We need a hand-turned adjuster for the spring that grips the filament in a printer's extruder. It sits in an aluminium side wall 3.6 mm thick, threaded M10 x 0.75 right through. Take the wall's outer face as datum.

The spring lies on the thread's axis: 7 mm outside, 15.4 mm free, 7.7 mm solid, 14.5 N/mm. Its inner end rests on a lever 6.7 mm inside the datum, and comes 0.75 mm closer when the lever is opened. The opened lever's own face comes to 4.1 mm inside the datum. Normal force is 55 N. The user may raise it to about 62 N and no further, and may lower it or take the spring out. The setting must stay put while printing, with no tools or locking parts. At the normal force, keep within 8 mm outside the wall. Yearly need: 5,000.

For 55 N the spring must be 11.6 mm long, so its outer end lies 4.9 mm outside the wall. A plain screw ending there would be clear of the wall's thread, so this one is a cup: bore 7.4 mm, 8.4 mm deep, with a 1.2 mm end.

It is turned from C360 brass bar, which cuts quickly and runs well in an aluminium thread. The shank is 4 mm long, with a relief 9 mm across and 1.1 mm long under the knob, where the threading tool runs out. With the knob seated, the shank ends 4 mm inside the datum, 0.1 mm short of the opened lever. At 62 N, with friction of 0.2 in the thread and under the spring, the screw takes about 0.11 N m to turn, or 20 N at the knob's rim. Greasy fingers on smooth brass, again at 0.2, would have to pinch it with 50 N, about all that many hands can give. So the knob has a straight knurl of 0.6 mm pitch, 0.25 mm deep and 11 mm across its ridges. It stops 0.6 mm short of the face that seats on the wall, which stays whole.

The 11 mm knob is larger than the thread, so it seats on the wall. In the normal setting 0.5 mm remains, which adds 7 N and ends at 62 N. Even then, with the lever open, the spring is over 10 mm long, well clear of solid. One turn changes the force by 0.75 x 14.5 = 11 N. The spring's push gives the thread enough friction to hold the setting.

The model, in FreeCAD:

```python
"""Tension screw. A knurled cup that holds the spring's outer end.

Z = 0 is the cup's open inner end and Z points out of the wall, whose outer face
lies at Z = 3.5 in the normal setting. SIDE is the extruder's width; HALF and
SPRING_TO are measured from its middle.
"""

import FreeCAD as App
import Part
from FreeCAD import Vector

SIDE = 35.2
HALF = SIDE / 2
SPRING_SEAT = 7.4
SPRING_TO = 22.5
TENSION_D = 10
TENSION_SHANK = 4
TENSION_RELIEF = (9, 1.1)
TENSION_IN = 0.5  # 11 N a turn; the knob seats at 62 N, before the spring can go solid
KNOB_D, KNOB_END, KNOB_CHAMFER = 11, 1.2, 0.5
KNURL_COUNT, KNURL_DEPTH, KNURL_L = 58, 0.25, 5  # straight, 0.6 pitch; ends short of the seating face
TENSION_X = HALF + TENSION_IN - TENSION_SHANK
TENSION_L = SPRING_TO + KNOB_END - TENSION_X

relief_d, relief_l = TENSION_RELIEF
pocket, thread_end = TENSION_L - KNOB_END, TENSION_SHANK - relief_l

# Half section, as (radius, z)
section = [
    (SPRING_SEAT / 2, 0),
    (relief_d / 2, 0),
    (TENSION_D / 2, (TENSION_D - relief_d) / 2),
    (TENSION_D / 2, thread_end),
    (relief_d / 2, thread_end),
    (relief_d / 2, TENSION_SHANK),
    (KNOB_D / 2, TENSION_SHANK),
    (KNOB_D / 2, TENSION_L - KNOB_CHAMFER),
    (KNOB_D / 2 - KNOB_CHAMFER, TENSION_L),
    (0, TENSION_L),
    (0, pocket),
    (SPRING_SEAT / 2, pocket),
]
points = [Vector(r, 0, z) for r, z in section]
profile = Part.Face(Part.makePolygon(points + points[:1]))
body = profile.revolve(Vector(0, 0, 0), Vector(0, 0, 1), 360)

# One V groove of the knurl, cut by a square bar standing on its corner
corners = [
    Vector(KNOB_D / 2 + KNURL_DEPTH, 0, TENSION_L),
    Vector(KNOB_D / 2, KNURL_DEPTH, TENSION_L),
    Vector(KNOB_D / 2 - KNURL_DEPTH, 0, TENSION_L),
    Vector(KNOB_D / 2, -KNURL_DEPTH, TENSION_L),
]
groove = Part.Face(Part.makePolygon(corners + corners[:1])).extrude(Vector(0, 0, -KNURL_L))
knurl = [
    groove.rotated(Vector(0, 0, 0), Vector(0, 0, 1), i * 360 / KNURL_COUNT)
    for i in range(KNURL_COUNT)
]

result = body.cut(knurl)
Part.show(result)
```
